This hood tops a router spindle and guides 15 l/s of chip-laden air from a fan down to the motor's fins, but keeps it from the rear bearing and the 400 V leads. Measured up from the seam with the body, which has four M4 threads on a 91 mm square, the shaft guard reaches 17.5 mm, a bearing seat's arms run out to 58 mm diagonally, its 83 x 2 mm O-ring rests at 5 mm and wants squeezing to 1.5 mm, and an 80 mm square fan hangs from 66 to 28 mm under a cap with four M4 screws on 72 x 102 mm. The front face, 57 mm from the axis, takes a cable connector at 15 mm, with a 21.6 mm flange and four M2.5 screws on a 16 mm square; the slide is 57 mm behind the axis, and 300 hoods are needed yearly.

Air and wiring have to cross here, so the hood holds a second room: a round chamber of 80 mm bore with an 18 mm ceiling, which clears the shaft guard by 0.5 mm. Its 4 mm wall ends 6.5 mm above the seam, where it squeezes the O-ring to 1.5 mm. Air passes outside it through four corner windows of about 2,870 mm² together, at 0.015 / 0.00287 = 5.2 m/s. Four 14 mm bridges carry the chamber, and the front one hides the 9.5 mm duct for the leads, so that no 400 V wire crosses the air.

The outer room is 100 mm square with 28 mm corners; with 20 mm corners the 8 mm counterbores for the body's screws would break into it. The back stands 54 mm from the axis, so it clears the slide by 3 mm.

It is 6061-T6, milled from both ends and anodised, since a casting die doesn't pay at 300 a year.

CAD program (FreeCAD, mm):

```python
"""Rear housing."""

import FreeCAD as App
import Part
from FreeCAD import Vector

WIDTH = 114
HALF = WIDTH / 2
BEVEL = 3  # cut off the front corners at the top, and the set-back from the slide
REAR_L = 66
FACET_SEAM = 14.5
ROOM_W, ROOM_R = 100, 28
ROOM_WALL = HALF - ROOM_W / 2
FAN_W = 80
ARM_T = 5
SLEEVE_FLANGE_D = 62
CHAMBER_D, ROOF_D, CEILING, ROOF_T, BRIDGE_W, WINDOW_R = 80, 88, 18, 2, 14, 3
GROOVE_DEPTH = 1.5
LAND, ROOF = ARM_T + GROOVE_DEPTH, CEILING + ROOF_T
FAN_GROMMET = (1.8, 4, ROOF_T)
PLUG_H = 15
PLUG_PITCH = 16
DUCT_D, DUCT_H = 9.5, 13  # takes the leads from the flange to the closed room
SCREWS = {2.5: (2.05, 2.9, 4.5, 2), 3: (2.5, 3.4, 5.5, 2.5), 4: (3.3, 4.5, 7, 3), 5: (4.2, 5.5, 8.5, 4), 6: (5, 6.6, 10, 5), 8: (6.8, 9, 13, 6)}
M4_DEPTH = 13
M4_SEAT_D = 8
REAR_SCREW_GRIP = 40


def corners(x, y):
    return [(x, y), (-x, y), (-x, -y), (x, -y)]


SIDES = (-1, 1)
REAR_SCREWS = corners(45.5, 45.5)
CAP_SCREWS = corners(36, 51)
PLUG_SCREWS = corners(PLUG_PITCH / 2, PLUG_PITCH / 2)
DECK_R = (SLEEVE_FLANGE_D + CHAMBER_D) / 4
FAN_LEAD = ((FAN_W + ROOM_W) / 4, 0)
X, Y, Z = Vector(1, 0, 0), Vector(0, 1, 0), Vector(0, 0, 1)


def facet(sx, sy, cut, cut_above, height):
    """Block that takes `cut` off a corner at z = 0 and `cut_above` at `height`."""
    block = Part.makeBox(2 * WIDTH, 2 * WIDTH, WIDTH, Vector(-WIDTH, -WIDTH, 0))
    normal = Vector(sx, sy, (cut_above - cut) / height)
    block.Placement = App.Placement(Vector(sx * (HALF - cut), sy * HALF, 0), App.Rotation(Z, normal))
    return block


def blind_hole(d, depth, drill):
    """Tapped or reamed hole down from z = 0; its drill goes half a diameter further."""
    end = depth + d / 2
    return Part.makeCylinder(d / 2, depth, Vector(), -Z).fuse(Part.makeCylinder(drill / 2, end, Vector(), -Z))


def upright(shape):
    """Vertical edges of a prism."""
    return [e for e in shape.Edges if e.BoundBox.ZLength > 1]


def room(start, end):
    """Space of the outer room, which the air passes through, between two heights."""
    box = Part.makeBox(ROOM_W, ROOM_W, end - start, Vector(-ROOM_W / 2, -ROOM_W / 2, start))
    return box.makeFillet(ROOM_R, upright(box))


def windows():
    """Air passes the closed room at the four corners; bridges between them carry its roof."""
    quarter = Part.makeBox(HALF, HALF, ROOF, Vector(BRIDGE_W / 2, BRIDGE_W / 2, 0))
    gap = room(LAND, ROOF).common(quarter).cut(Part.makeCylinder(ROOF_D / 2, ROOF)).Solids[0]
    edges = [e for e in upright(gap) if min(abs(e.CenterOfMass.x), abs(e.CenterOfMass.y)) < BRIDGE_W]
    gap = gap.makeFillet(WINDOW_R, edges)
    return [gap.rotated(Vector(), Z, angle) for angle in (0, 90, 180, 270)]


m4, plug_thread = blind_hole(4, M4_DEPTH, SCREWS[4][0]), blind_hole(2.5, ROOM_WALL, SCREWS[2.5][0])

housing = Part.makeBox(WIDTH - BEVEL, WIDTH, REAR_L, Vector(BEVEL - HALF, -HALF, 0))
for s in SIDES:
    housing = housing.cut(facet(1, s, FACET_SEAM, BEVEL, REAR_L))

# Roof of the closed room
housing = housing.cut([room(0, LAND), room(ROOF, REAR_L), *windows()])
housing = housing.cut(Part.makeCylinder(CHAMBER_D / 2, CEILING)).removeSplitter()

holes = []
for x, y in REAR_SCREWS:
    holes.append(Part.makeCylinder(SCREWS[4][1] / 2, REAR_L, Vector(x, y, 0)))
    holes.append(Part.makeCylinder(M4_SEAT_D / 2, REAR_L - REAR_SCREW_GRIP, Vector(x, y, REAR_SCREW_GRIP)))
for x, y in CAP_SCREWS:
    holes.append(m4.translated(Vector(x, y, REAR_L)))
holes.append(Part.makeCylinder(DUCT_D / 2, HALF - DECK_R, Vector(DECK_R, 0, DUCT_H), X))
holes.append(Part.makeCylinder(FAN_GROMMET[1] / 2, ROOF - DUCT_H, Vector(*FAN_LEAD, DUCT_H)))
for y, z in PLUG_SCREWS:
    holes.append(plug_thread.rotated(Vector(), Y, 90).translated(Vector(HALF, y, PLUG_H + z)))

result = housing.cut(holes).removeSplitter()
Part.show(result)
```
